- Needed: 3,000 a year, one for each chiller.
- Job: close the open coolant channel of a cold plate and pass heat from the coolant to four Peltier modules on top.
- Datum: centre of the joint face, z up.
- Plate body below: 6061 aluminium, 92 x 104 mm. Its channel is 6 mm wide with 4.5 mm lands between the passes. The joint is permanent and must stay tight.
- Modules above: 40 x 40 x 4 mm, centred at (±22.5, ±22.5). They must not shift while the stack is put together.
- Each module moves about 30 W.
- Loads: 1.4 MPa from the clamped modules; 1.2 bar from the coolant.
- Coolant: water or water-glycol with corrosion inhibitor, 5 to 45 C.

The lid should be thin for heat and still bridge the channel under the modules' pressure. It is a 2.5 mm sheet of 6061 aluminium, the same alloy as the body, so both can be brazed and aged together. Its outline matches the body's 92 x 104 mm.

Four seats, 40.4 mm square and 0.5 mm deep, hold the modules in place with 0.2 mm of play a side. Each corner has a 6 mm round relief, because a cutter can't leave a square one. The seats are milled after brazing, so any warping from the furnace is cut away where the modules need a flat face.

Under the seats 2 mm is left. Across the 6 mm channel, 1.4 MPa gives 1.4 x 6² / (2 x 2²) = 6 MPa. The brazed and aged metal yields at about 170 MPa. At 30 W on 1,600 mm2, the same 2 mm costs only about 0.2 K.

The part in CadQuery (millimetres):

```python
"""Cold plate lid."""

import cadquery as cq

PLATE_W = 92
PLATE_L = 104
LID_T = 2.5
SEAT, SEAT_DEEP, RELIEF_D = 40.4, 0.5, 6
MODULE_PITCH = 45


def seats(body):
    """Four flat seats that locate the modules, with relieved corners."""
    seat = (
        cq.Workplane("XY")
        .rect(SEAT, SEAT)
        .extrude(-SEAT_DEEP)
        .rarray(SEAT - 4, SEAT - 4, 2, 2)
        .circle(RELIEF_D / 2)
        .extrude(-SEAT_DEEP)
        .val()
    )
    pockets = (
        cq.Workplane("XY", origin=(0, 0, LID_T))
        .rarray(MODULE_PITCH, MODULE_PITCH, 2, 2)
        .eachpoint(lambda loc: seat.moved(loc), useLocalCoordinates=True)
        .combine()
    )
    return body.cut(pockets)


lid = (
    cq.Workplane("XY")
    .rect(PLATE_W, PLATE_L)
    .extrude(LID_T)
    .edges("|Z")
    .fillet(1)
)

result = seats(lid)
```
